A serving robot's base needs a lid that carries the lowest tray and keeps spilt drinks off the electronics. Heights are from the steel deck below, plan positions from its middle.

- Tray: lies at 33 mm with 20 kg. Four M4 × 40 screws at x and y = ±150 mm run down into the deck.
- Two uprights, 24 × 80 mm, pass through at x = ±222, y = 50 mm.
- The side panels surround it. At 22 mm their inner faces form a bowed square 501 mm wide, shifted 4 mm back. A foam strip, 1.4 mm thick when pressed, seals the joint.
- Leg covers stand from y = −60 mm back, outside x = ±204 mm, and start at 22.5 mm.
- Four screws in the deck, at x = ±37.5 and y = −42.5 and −117.5 mm, need a key from above; heads 7.6 mm.
- It is lowered over the uprights.
- 2,400 a year.

The lid is a broad shell with many details on its underside, so I mould it in ABS with 2.5 mm walls.

A plateau lifts the tray to 33 mm. The 200 N on it would bend a free shell, so eight hollow legs run down to the deck, about 25 N each. Four of them guide the tray's long screws, which then press plastic on steel and don't pull the lid down. Three ribs stiffen the plateau across.

Water that runs off the tray has two ways in. Round the uprights I put upstands, 8 mm high and 1.6 to 2 mm thick, with 1 mm of room for lowering the lid. At the rim an 8 mm lip gives the foam strip a face to lie on.

Four 9 mm holes let a key through to the deck's screws. They lie under the tray, which covers them, and one also takes the mould's sprue, which is drilled out. A flare rises in front of each leg.

The part in CadQuery (millimetres):

```python
"""Base top. Here z counts from the floor: the deck's top lies at z = 258. Front is -y."""

import math
import cadquery as cq

SIDES = (-1, 1)  # left, right
WALL, GAP, DRAFT = 2.5, 0.5, 1.0  # of the moulded covers
HALF, SIDE_R, CORNER_R = 258, 675, 150
SHOULDER_Z = 262
TOP_Z = 280
SHOULDER_IN, SHOULDER_BACK = 5, 4
PLATEAU = (372, 446, 80)  # under the lowest tray
ACCESS_D = 9  # holes that let a key through a cover to the screw behind it
RAMP_FOOT, RAMP_H = -112, 32
GASKET_FITTED = 1.4
UPSTAND_H = 8
UPSTAND_T = 2
PLATE_T = 4
DECK_Z = 254
DECK_TOP = DECK_Z + PLATE_T
UPRIGHT_X = 222
UPRIGHT_Y = 50
UPRIGHT_W = 24
UPRIGHT_L = 80
TRAY_Z = (300, 500, 700, 900)
TRAY_DEEP = 9
RIB_T = 1.6
TRAY_SCREW = 150
LEG_IN = 204
LEG_FRONT = -60
COMPUTER_Y = -80
VESA = 75
COMPUTER_SCREWS = [(i * VESA / 2, COMPUTER_Y + k * VESA / 2) for i in SIDES for k in SIDES]
CORNER_AT = (math.sqrt(2 * (SIDE_R - CORNER_R) ** 2 - (SIDE_R - HALF) ** 2) - (SIDE_R - HALF)) / 2
PLATEAU_Z = TRAY_Z[0] - TRAY_DEEP


def corners(x, y, at=(0, 0)):
    """Four places, x and y to either side of a middle."""
    return [(at[0] + i * x, at[1] + k * y) for i in SIDES for k in SIDES]


def lean(height, angle=DRAFT):
    return height * math.tan(math.radians(angle))


def posts(points, z0, z1, d0, d1):
    """Upright cones from d0 at the foot to d1."""
    cone = cq.Solid.makeCone(d0 / 2, d1 / 2, z1 - z0, cq.Vector(0, 0, z0))
    return cq.Workplane("XY").pushPoints(points).eachpoint(lambda loc: cone.moved(loc))


def oblong(center, w, h, r):
    wire = cq.Workplane("XY", origin=center).rect(w, h).val()
    return wire.fillet2D(r, wire.Vertices())


def lofted(*wires):
    return cq.Workplane(obj=cq.Solid.makeLoft(list(wires), True))


def outline(inset=0.0, z=0.0, back=0.0):
    """The base's plan."""
    radius, angle = CORNER_R - inset, math.atan2(CORNER_AT, CORNER_AT + SIDE_R - HALF)
    x, y, diagonal = CORNER_AT + radius * math.cos(angle), CORNER_AT + radius * math.sin(angle), CORNER_AT + radius / math.sqrt(2)
    quarter = [
        cq.Edge.makeThreePointArc(cq.Vector(x, -y, 0), cq.Vector(HALF - inset, 0, 0), cq.Vector(x, y, 0)),
        cq.Edge.makeThreePointArc(cq.Vector(x, y, 0), cq.Vector(diagonal, diagonal, 0), cq.Vector(y, x, 0)),
    ]
    edges = [edge.rotate(cq.Vector(0, 0, 0), cq.Vector(0, 0, 1), 90 * k) for k in range(4) for edge in quarter]
    return cq.Wire.assembleEdges(edges).translate(cq.Vector(0, back, z))


def shoulder(inset, z):
    """The plan at a height on the shoulder, which leans in and back."""
    share = (z - SHOULDER_Z) / (TOP_Z - SHOULDER_Z)
    return outline(inset + SHOULDER_IN * share, z, SHOULDER_BACK * share)


TOP_LIP, TOP_IN = 8, SHOULDER_IN + WALL + GASKET_FITTED


def top_body(inset=0.0):
    """The dark top of the base, with a plateau under the lowest tray and a flare at each leg's foot. Its lip carries the gasket under the panels' shoulder."""
    rim = lambda z, more=0.0: outline(TOP_IN + inset + more + lean(z - TOP_Z + TOP_LIP, 1.5), z, SHOULDER_BACK)
    (w, l, r), z0, y1 = PLATEAU, TOP_Z - TOP_LIP + 2, LEG_FRONT - GAP - inset
    foot = RAMP_FOOT + inset / 5
    leg_side = (
        cq.Workplane("XZ")
        .polyline([(-1, z0 - 1), (LEG_IN + inset - 1, z0 - 1), (LEG_IN + inset + 3, TOP_Z + RAMP_H + 1), (-1, TOP_Z + RAMP_H + 1)])
        .close()
        .extrude(HALF)
    )
    flare = (
        cq.Workplane("YZ")
        .moveTo(foot, TOP_Z - inset - 1)
        .radiusArc((LEG_FRONT - 7 + inset * 0.8, TOP_Z + RAMP_H - inset), -62 - inset)
        .lineTo(y1 - lean(RAMP_H), TOP_Z + RAMP_H - inset)
        .lineTo(y1, z0)
        .lineTo(foot, z0)
        .close()
        .extrude(HALF)
        .intersect(lofted(rim(z0 - 1, 0.4), rim(TOP_Z + RAMP_H + 1, 0.4)))
        .cut(leg_side)
    )
    plateau = lofted(*(oblong((0, 0, z - inset), w - 2 * g, l - 2 * g, r - g) for z, g in ((TOP_Z - 1, inset), (PLATEAU_Z, inset + 2))))
    return (
        lofted(*(shoulder(WALL + GASKET_FITTED + inset, z - inset) for z in (TOP_Z - TOP_LIP, TOP_Z)))
        .union(plateau)
        .union(flare)
        .union(flare.mirror("YZ"))
    )


TRAY_SCREWS = corners(TRAY_SCREW, TRAY_SCREW)
TOP_LEGS = TRAY_SCREWS + [(-170, 40), (170, 40), (0, -35), (0, 125)]  # hollow legs that stand on the deck


def round_upright(side, z0, z1, room0, room1):
    """A body round an upright, with so much room at its foot and at its top."""
    return lofted(*(oblong((side * UPRIGHT_X, UPRIGHT_Y, z), UPRIGHT_W + 2 * room, UPRIGHT_L + 2 * room, 1 + room) for z, room in ((z0, room0), (z1, room1))))


top = top_body().cut(top_body(WALL)).union(posts(TOP_LEGS, DECK_TOP, PLATEAU_Z - 1, 9, 10))
for y in (-90, 0, 90):
    rib = (
        cq.Workplane("YZ")
        .polyline([(y - 0.6, TOP_Z), (y + 0.6, TOP_Z), (y + RIB_T / 2, PLATEAU_Z - 1), (y - RIB_T / 2, PLATEAU_Z - 1)])
        .close()
        .extrude(PLATEAU[0] / 2 - 2.2, both=True)
    )
    top = top.union(rib)
top = top.cut(posts(TOP_LEGS, DECK_TOP - 1, PLATEAU_Z + 1, 4.6, 5.4))
top = top.cut(
    cq.Workplane("XY", origin=(0, 0, TOP_Z))
    .pushPoints(COMPUTER_SCREWS)
    .circle(ACCESS_D / 2)
    .extrude(PLATEAU_Z + 1 - TOP_Z)
)
for side in SIDES:
    top = top.union(round_upright(side, TOP_Z - 1, TOP_Z + UPSTAND_H, 1 + UPSTAND_T, 0.8 + UPSTAND_T))
    top = top.cut(round_upright(side, TOP_Z - WALL - 1, TOP_Z + UPSTAND_H + 1, 1, 1.2))

result = top
```
